A large toothed sector tilts a welding positioner's cradle, and this plate joins its rim to the cradle. Datum is the tilt axis; angles run from straight ahead, downward and back. The rim's bore has a 670 mm radius and reaches from 1° to 153°. The cradle offers two lugs, centred 35 mm behind the axis. Each has three M16 threads, at 490 mm out and 50 and 100 mm down, and at 430 mm out and 100 mm down, with a 12 mm dowel at 430 and 50 mm. Between the lugs the cradle's body reaches 385 mm each way and 138 mm down. M16 screws hold switch dogs at radii of 637, 615 and 637 mm, at 7.4°, 145.6° and 52.4°. The teeth push with 13.5 kN at 702 mm, and a stop can push with 52 kN at 540 mm. 60 a year.

The forces lie in or close to the plate's own plane, so a flat 12 mm sheet of S355 does the work, laser-cut with every hole but the dowels'. Its rim edge has a radius of 669.8 mm, which leaves 0.2 mm for the weld to the rim.

The top is notched round the cradle's body, 393 mm each way and down to 145 mm, so there are at least 8 mm beside the body and 7 mm beneath it. What remains on both sides lies flat on the lugs.

Three 160 mm holes and one of 120 mm take out 6.7 kg where the plate does little.

The bolt holes are 17.5 mm, so the finished sector can be shifted until its teeth run true to the trunnions. Only then are the two dowel holes drilled and reamed through web and lug together. Reaming them first would fix whatever error the welding left.

Left and right sectors use the same plate.

The model, in build123d:

```python
"""Sector web."""

from math import acos, atan2, cos, degrees, hypot, radians, sin, sqrt
from build123d import *

def polar(r, angle, centre=(0, 0)):
    return (centre[0] + r * cos(radians(angle)), centre[1] + r * sin(radians(angle)))


def swing(r, angle):
    """A place (y, z) seen from the side: r from the tilt axis, angle down and back from straight ahead."""
    return polar(r, 180 + angle)


TILT_RANGE = 135
CLEAR = {3: 3.4, 4: 4.5, 5: 5.5, 6: 6.6, 8: 9, 10: 11, 12: 13.5, 14: 15.5, 16: 17.5, 20: 22}
DOWEL = 12
SECTOR_CIRCLE = 234
SECTOR_TEETH = 99
RIM_BORE_R = 670
FIRST_TOOTH = 1.5
TOOTH_STEP = 360 / SECTOR_CIRCLE
RIM_TO = FIRST_TOOTH + (SECTOR_TEETH - 0.5) * TOOTH_STEP
WEB_T = 12
WEB_TOP = -21
WEB_NOTCH = (393, -145)
WEB_HOLES = [(120, 530, 24), (160, 500, 64), (160, 500, 92), (160, 500, 120)]  # diameter, radius, angle
DOG_D = 40
ROLLER_D = 19
LEVER_L = 38
LEVER_TRIP = 10
ROLLER_AT = (615, 143.5)
TRIPPED = polar(LEVER_L, LEVER_TRIP, (ROLLER_AT[0] - LEVER_L, 0))
DOG_R = (ROLLER_AT[0], 637)  # the flat table's dog meets its roller squarely; the forward tilt's dogs run outside theirs, which can ride over them
TRIP_LEADS = [degrees(acos((r**2 + hypot(*TRIPPED) ** 2 - ((DOG_D + ROLLER_D) / 2 + 0.02) ** 2) / (2 * r * hypot(*TRIPPED))) - atan2(*TRIPPED[::-1])) for r in DOG_R]
TALL_WORK_TILT = 90  # a third dog ends the tilt here; it goes on and comes off with the fixture, which would sweep the floor past 98 degrees
TRIP_DOGS = [swing(DOG_R[k], ROLLER_AT[1] + angle) for k, angle in ((1, -TRIP_LEADS[1] - TILT_RANGE), (0, TRIP_LEADS[0]), (1, -TRIP_LEADS[1] - TALL_WORK_TILT))]
CRADLE_MID = 35
LUG_HALF = 515
LUG_BOLTS = [(CRADLE_MID + way * y, z) for way in (-1, 1) for y, z in ((490, -50), (490, -100), (430, -100))]
LUG_DOWELS = [(CRADLE_MID + way * 430, -50) for way in (-1, 1)]


def drilled(d, places):
    """Round holes in the sketch that is open."""
    with Locations(*places):
        Circle(d / 2, mode=Mode.SUBTRACT)


r = RIM_BORE_R - 0.2
front, rear = (-sqrt(r * r - WEB_TOP**2), WEB_TOP), swing(r, RIM_TO)
notch = [CRADLE_MID + way * WEB_NOTCH[0] for way in (-1, 1)]
with BuildPart() as web:
    with BuildSketch():
        with BuildLine():
            ThreePointArc(front, (0, -r), rear)
            Polyline(rear, (CRADLE_MID + LUG_HALF + 5, WEB_TOP), (notch[1], WEB_TOP), (notch[1], WEB_NOTCH[1]), (notch[0], WEB_NOTCH[1]), (notch[0], WEB_TOP), front)
        make_face()
        for d, radius, angle in WEB_HOLES:
            drilled(d, [swing(radius, angle)])
        drilled(CLEAR[16], LUG_BOLTS + TRIP_DOGS)
        drilled(DOWEL, LUG_DOWELS)
    extrude(amount=WEB_T)

result = web.part
```
